Two pulleys and a belt run on the side of a robot's forearm at up to 5,000 rpm, and fingers and dust must stay out. Please design the cover. Datum: motor axis, in the outer face of the 0.5 mm gasket that it sits on; x runs to the driven axis at 105.

The rim below is a dog-bone with radii 35 and 40 and flanks of radius 140. M3 threads, 6 deep, lie at (−31, 0), (9, ±29.5), (46, ±25.5) and (102.1, ±33.4). Screw heads on both axes rise to 20.7; the largest pulley is 26.2 across and ends at 17.5. When the elbow folds, another link passes close by, so nothing may stand more than 2 mm outside the rim. It carries no load but knocks from hands. 100 a year, and visitors see it.

At 100 a year a mould for this shell would cost more than it saves, so I print it in PA12 powder, smooth it and paint it.

The shell follows the rim exactly and adds nothing outside it. The wall is 2.5 mm at its foot and on top, 3.5 mm where it leans in, and 2 mm round the screw wells. It rises straight at first, then leans in with rounded edges, and ends in a raised panel at 25.5. Under the panel the ceiling is at 23, which leaves 2.3 mm over the screw heads on both axes.

The seven screws sit low, on lugs 3 mm thick. An M3 x 8 then reaches 4.5 mm into its thread through the gasket. Each head lies in a 7 mm well that opens toward the rim, so a key gets in straight, and dirt falls out of those that face down; those that face up must be brushed out. Inside, each well has its own wall, which keeps the belt space closed.

The part in CadQuery (millimetres):

```python
"""Belt cover."""

import math
import cadquery as cq

CLEAR = {3: 3.4, 4: 4.5, 5: 5.5, 6: 6.6, 8: 9, 10: 11}
COVER_WALL, COVER_LUG_T, NOTCH_D = 2.5, 3, 7
BELT_CENTRES = 105
CHEEK_MOTOR_R = 35
CHEEK_WRIST_R = 40
CHEEK_FLANK_R = 140
BELT_COVER_H, BELT_COVER_BEVEL, BELT_PANEL = 25.5, (10, 14), (14, 1.5)  # the raised panel: how far inside the rim, how high


def polar(r, degrees):
    return r * math.cos(math.radians(degrees)), r * math.sin(math.radians(degrees))


def dog_bone_flank(r0, r1, length, flank_r):
    """Centre of the hollow flank that touches both round ends."""
    a, b = r0 + flank_r, r1 + flank_r
    x = (a * a - b * b + length * length) / (2 * length)
    return x, math.sqrt(a * a - x * x)


CAP_COVER_SPOTS = [polar(33.5, side * 95) for side in (-1, 1)]
CHEEK_COVER_SPOTS = [(-31, 0), (9, 29.5), (9, -29.5), (46, 25.5), (46, -25.5)]  # from the motor's axis


def rod(d, start, end, spots):
    return cq.Workplane("XY", origin=(0, 0, start)).pushPoints(spots).circle(d / 2).extrude(end - start)


def dog_bone(r0, r1, length, flank_r, inset=0, z=0):
    """Two round ends joined by hollow flanks."""
    x, y = dog_bone_flank(r0, r1, length, flank_r)
    centre, end = cq.Vector(x, y), cq.Vector(length, 0)
    a = centre.normalized() * (r0 - inset)
    b = end + (centre - end).normalized() * (r1 - inset)
    waist = y - flank_r - inset
    return (
        cq.Workplane("XY", origin=(0, 0, z))
        .moveTo(a.x, a.y)
        .threePointArc((inset - r0, 0), (a.x, -a.y))
        .threePointArc((x, -waist), (b.x, -b.y))
        .threePointArc((length + r1 - inset, 0), (b.x, b.y))
        .threePointArc((x, waist), (a.x, a.y))
        .close()
    )


def open_notches(body, spots, angles, width, start, end):
    """Opens each well toward the rim."""
    for (x, y), angle in zip(spots, angles):
        body = body.cut(
            cq.Workplane("XY")
            .box(12, width, end - start, centered=(False, True, False))
            .rotate((0, 0, 0), (0, 0, 1), angle)
            .translate((x, y, start))
        )
    return body


CHEEK_BONE = (CHEEK_MOTOR_R, CHEEK_WRIST_R, BELT_CENTRES, CHEEK_FLANK_R)
BELT_COVER_SPOTS = CHEEK_COVER_SPOTS + [(BELT_CENTRES + x, y) for x, y in CAP_COVER_SPOTS]


def belt_shell(inset):
    top = BELT_COVER_H - BELT_PANEL[1] - inset
    shoulder = top - BELT_COVER_BEVEL[1]
    bevel = dog_bone(*CHEEK_BONE, inset, shoulder).extrude(
        BELT_COVER_BEVEL[1], taper=math.degrees(math.atan2(*BELT_COVER_BEVEL))
    )
    panel = dog_bone(*CHEEK_BONE, BELT_PANEL[0] + inset, top).extrude(BELT_PANEL[1], taper=30)
    return (
        dog_bone(*CHEEK_BONE, inset)
        .extrude(shoulder)
        .union(bevel)
        .faces(">Z")
        .edges()
        .fillet(4.5 - inset)
        .edges()
        .filter(lambda e: abs(e.Center().z - shoulder) < 0.01)
        .fillet(14 - inset)
        .union(panel)
    )


angles = [180 if y == 0 else math.copysign(90, y) for _, y in BELT_COVER_SPOTS]
inside = open_notches(belt_shell(COVER_WALL), BELT_COVER_SPOTS, angles, NOTCH_D + 3.8, 0, BELT_COVER_H)

# Wells for the screws of the cover, each in a boss of its own
room = inside.cut(rod(NOTCH_D + 4, 0, BELT_COVER_H, BELT_COVER_SPOTS))
cover = (
    belt_shell(0)
    .cut(room)
    .cut(rod(NOTCH_D, COVER_LUG_T, BELT_COVER_H, BELT_COVER_SPOTS))
    .cut(rod(CLEAR[3], 0, COVER_LUG_T, BELT_COVER_SPOTS))
)
cover = open_notches(cover, BELT_COVER_SPOTS, angles, NOTCH_D - 0.2, COVER_LUG_T, BELT_COVER_H)

result = cover
```
